Anything dropped into the inlet of a turbomolecular pump, down to a 6 mm ball, must be stopped before it meets the blades, with as little loss of gas flow as possible. The guard lies on a ledge 8.5 mm behind the flange's sealing face, between a 97 mm throat and a 102 mm recess, and a ring of 2 mm wire holds its edge down from 8 mm behind that face. Users lift it out and wash it; it sees high vacuum, halogen etch gases and 120 °C bakeout, and 1,200 a year are needed.

The ball sets the opening and the gas flow sets everything else. Hexagons 4.9 mm across flats stop a 6 mm ball, and they pack with webs of even width. With 0.5 mm webs the mesh is (4.9/5.4)² = 82 percent open.

The 0.5 mm thickness fills the space between ledge and wire. The webs are as wide as the sheet is thick, which still cuts cleanly. I laser-cut it from 316L, which stands bare in etch gas and can be washed, and electropolish it.

The disc is 101.7 mm across, so it drops into the 102 mm recess with 0.3 mm of play. The mesh stops at 96.5 mm. That leaves a solid rim 2.6 mm wide, which covers the ledge and gives the wire an unbroken edge to press on. The ledge is only 2.5 mm wide, so the rim of a 94 mm mesh would also reach 1.5 mm into the throat and block 1 − (94/97)² = 6 percent of it, which the gas flow can't spare. At 96.5 mm the rim reaches in by 0.25 mm and blocks 1 percent, and it still covers the ledge when the disc lies 0.15 mm off centre in its recess.

CAD program (build123d, mm):

```python
"""Screen."""

from build123d import *

SCREEN_D = 101.7
SCREEN_T = 0.5
MESH_D = 96.5  # just inside the 97 mm throat
MESH = 4.9
WEB = 0.5

with BuildSketch() as cells:
    with HexLocations((MESH + WEB) / 2, 25, 21) as grid:
        centres = [place.position for place in grid.local_locations]
    middle = min(centres, key=lambda p: p.length)
    with Locations(*[p - middle for p in centres if (p - middle).length < MESH_D / 2 + MESH / 3]):
        RegularPolygon(MESH / 2, 6, major_radius=False)
    Circle(MESH_D / 2, mode=Mode.INTERSECT)
with BuildPart() as screen:
    with BuildSketch():
        Circle(SCREEN_D / 2)
        add(cells.sketch, mode=Mode.SUBTRACT)
    extrude(amount=SCREEN_T)

result = screen.part
```
